The encoder signals of a sealed motor leave through a five-pole socket on top of its plastic cover, 30,000 a year. The datum is the cover's top face, with a window of 5.84 x 8.04 mm through a 1.5 mm wall; the plug's nose is 5.2 x 7.4 mm with two corners cut, and it meets five 0.8 mm pins in two columns 2.2 mm apart, stepped by 1.1 mm, whose tips stand 3.6 mm above the face. Screws beside the socket take the cable's pull, but the joint must keep water out to IP67 at up to 100 °C, and wires are soldered to the pins from inside.

Pins pushed into a finished socket would leave leak paths, so PBT-GF30 is moulded round them; each pin's collar sits in the plastic and can't be pulled through.

The shell is 7.4 by 9.6 mm and 4 mm high, with walls of 1 mm round a mouth for the plug's nose. It stands 0.4 mm above the pins' tips and so protects them. Two corners of the mouth are cut by 1 mm, and the plug goes in one way only.

Below, a stub of 5.6 by 7.8 mm reaches 1.6 mm down through the window. It leaves 0.12 mm all round for adhesive, and the shell's edge covers the joint as a shoulder, which gives the bond a flat face as well as a gap. With the 0.6 mm floor, the stub holds the pins over 2.2 mm.

The mould parts at the shoulder, so mouth and stub draw in opposite directions without slides.

The part in CadQuery (millimetres):

```python
"""Encoder socket. Origin in the cover's top face, in the middle of the window; z points out of the cover."""

import cadquery as cq

SHELL_WALL = 1
PLASTIC_DRAFT = 1
SIGNAL_D, SIGNAL_L, SIGNAL_OUT, SIGNAL_COLLAR = 0.8, 7.5, 3, (1.3, 0.5)
ENCODER_SHELL = (7.4, 9.6, 4)
ENCODER_STUB, ENCODER_FLOOR, SIGNAL_PITCH = (5.6, 7.8, 1.6), 0.6, 2.2
ENCODER_PINS = [((-1) ** k * SIGNAL_PITCH / 2, (k - 2) * SIGNAL_PITCH / 2) for k in range(5)]  # 5 V, 0 V, A, B, screen


def signal_pin_outline():
    r, (collar, height), tail = SIGNAL_D / 2, SIGNAL_COLLAR, SIGNAL_OUT - SIGNAL_L
    return [(0, tail), (r, tail), (r, -1 - height), (collar / 2, -1 - height), (collar / 2, -1), (r, -1), (r, SIGNAL_OUT - 0.3), (r - 0.15, SIGNAL_OUT), (0, SIGNAL_OUT)]


def make_signal_pin():
    """Origin in the socket's floor; the collar anchors it in the plastic."""
    return cq.Workplane("XZ").polyline(signal_pin_outline()).close().revolve(360, (0, 0, 0), (0, 1, 0))


width, length, height = ENCODER_SHELL
shell = (
    cq.Workplane("XY")
    .placeSketch(cq.Sketch().rect(width, length).vertices().fillet(1))
    .extrude(height, taper=PLASTIC_DRAFT)
)
stub = (
    cq.Workplane("XY")
    .placeSketch(cq.Sketch().rect(*ENCODER_STUB[:2]).vertices().fillet(0.8))
    .extrude(-ENCODER_STUB[2])
)
mouth = (
    cq.Sketch()
    .rect(width - 2 * SHELL_WALL, length - 2 * SHELL_WALL)
    .vertices("<X")
    .chamfer(1)  # keys the plug
)
cavity = (
    cq.Workplane(cq.Plane(origin=(0, 0, height), xDir=(1, 0, 0), normal=(0, 0, -1)))
    .placeSketch(mouth)
    .extrude(height - ENCODER_FLOOR, taper=PLASTIC_DRAFT)
)
pin = make_signal_pin().val()
pins = (
    cq.Workplane("XY", origin=(0, 0, ENCODER_FLOOR))
    .pushPoints(ENCODER_PINS)
    .eachpoint(lambda loc: pin.moved(loc))
)

result = shell.union(stub).cut(cavity).cut(pins)
```
